A sheet clamp needs a gripping piece that spreads up to 620 N over at least 20 mm of panel width, and that its user can change to a sharper bite for slippery panels without a spare part. The jaw's seat is 13 mm from the sheet's middle plane, 18.4 mm long between shoulders, on a head 14.5 mm wide and 9.5 mm thick, with an M8 thread in its middle for a 12 mm long low-head screw, 13 mm across the head and 5 mm high. Either way of gripping must end 0.3 mm from the middle plane; the panels are oily, and the yearly need is 2,000.

Turning the piece over gives the second grip, so it is an H in section with a seat on both sides of its web. Both channels are 16.3 mm wide and straddle the jaw's head. The web lies from 9.3 to 13 mm, which makes the distance from seat to gripping end 12.7 mm either way.

One side has two toothed pads of 18 pyramids each, about 30 mm apart over the outer teeth. The other has two cones, 4.5 mm high with a 0.5 mm point, at 11.8 mm either side of the centre. The unused side lies beside the jaw's head, out of the way.

The pads overhang the head, so the web bends. Through the screw hole, 310 N × 4.8 mm on a section 9.5 mm wide and 3.7 mm thick gives about 70 MPa, which is low for tool steel O1.

Investment casting forms teeth and cones together. The piece is hardened so that the points last, and both seats are then ground.

CAD program (CadQuery, mm):

```python
"""Cone tip. A wide tip that grips with its teeth or, turned over, with two cone points."""

import cadquery as cq

HEAD_W = 14.5
SEAT_Y = 13
TIP_L, TIP_BACK, TIP_FACE, TIP_EDGE = 18, 17.5, 0.3, 0.6  # under load the teeth lie flat on 0.9 mm sheet
ROOT_R = 0.5  # in the corners of both seats
SADDLE_PLAY = 0.4  # beside the jaw's cast head, which must sit on the ground floor alone
SADDLE_W = HEAD_W + 2 * (SADDLE_PLAY + ROOT_R)
TOOTH_PITCH, TOOTH_LAND = 3, 0.5
TIP_SCREW_CLEAR = 8.5
WIDE_W = 32
WIDE_TOOTH_H = 2.2
WIDE_ROWS = 3
LEDGE_Z, LEDGE = 6, 0.6  # the wings stand out beyond the toothed pads
CONE_Y, CONE_D, CONE_H = 11.8, 7, 4.5
CONE_SEAT = TIP_BACK + CONE_H + TIP_FACE - SEAT_Y  # turned over, the tip has its points where its teeth were


def tooth_form(height, row_pitch=TOOTH_PITCH):
    """One pyramid tooth, its land at the tip's face."""
    return (
        cq.Workplane("XY", origin=(0, 0, TIP_FACE))
        .rect(TOOTH_LAND, TOOTH_LAND)
        .workplane(offset=height)
        .rect(TOOTH_PITCH - 0.2, row_pitch - 0.2)
        .loft(ruled=True)
    )


def wide_shape(seat):
    """An H in section: both of its channels fit the jaw's head."""
    pad, root = (WIDE_W - SADDLE_W) / 2, TIP_FACE + WIDE_TOOTH_H
    middle = (WIDE_W - pad) / 2
    tooth = tooth_form(WIDE_TOOTH_H, pad / WIDE_ROWS).val()
    wing = (
        cq.Workplane("XY")
        .box(TIP_L + 2 * LEDGE, pad, TIP_BACK - LEDGE_Z, centered=(True, True, False))
        .edges("|Z or (>Z and >Y)")
        .chamfer(TIP_EDGE)
        .translate((0, middle, LEDGE_Z))
    )
    teeth = (
        cq.Workplane("XY", origin=(0, middle, 0))
        .rarray(TOOTH_PITCH, pad / WIDE_ROWS, TIP_L // TOOTH_PITCH, WIDE_ROWS)
        .eachpoint(lambda loc: tooth.moved(loc), True)
    )
    corners = [(SADDLE_W / 2, seat), (SADDLE_W / 2, root), (WIDE_W / 2, root), (WIDE_W / 2, LEDGE_Z),
               (WIDE_W / 2 - TIP_EDGE, TIP_BACK), (SADDLE_W / 2, TIP_BACK), (SADDLE_W / 2, SEAT_Y)]
    tip = (
        cq.Workplane("YZ")
        .polyline(corners + [(-y, z) for y, z in reversed(corners)])
        .close()
        .extrude(TIP_L / 2, both=True)
        .edges(cq.selectors.BoxSelector((-1, -SADDLE_W / 2 - 1, seat - 1), (1, SADDLE_W / 2 + 1, SEAT_Y + 1)))
        .fillet(ROOT_R)
    )
    for turn in (0, 180):
        tip = tip.union(wing.rotate((0, 0, 0), (0, 0, 1), turn))
        tip = tip.union(teeth.rotate((0, 0, 0), (0, 0, 1), turn))
    return tip.cut(cq.Workplane("XY").circle(TIP_SCREW_CLEAR / 2).extrude(TIP_BACK))


cone = cq.Solid.makeCone(CONE_D / 2, TOOTH_LAND / 2, CONE_H)
cones = (
    cq.Workplane("XY", origin=(0, 0, TIP_BACK))
    .pushPoints([(0, CONE_Y), (0, -CONE_Y)])
    .eachpoint(lambda loc: cone.moved(loc), True)
)

result = wide_shape(CONE_SEAT).union(cones)
```
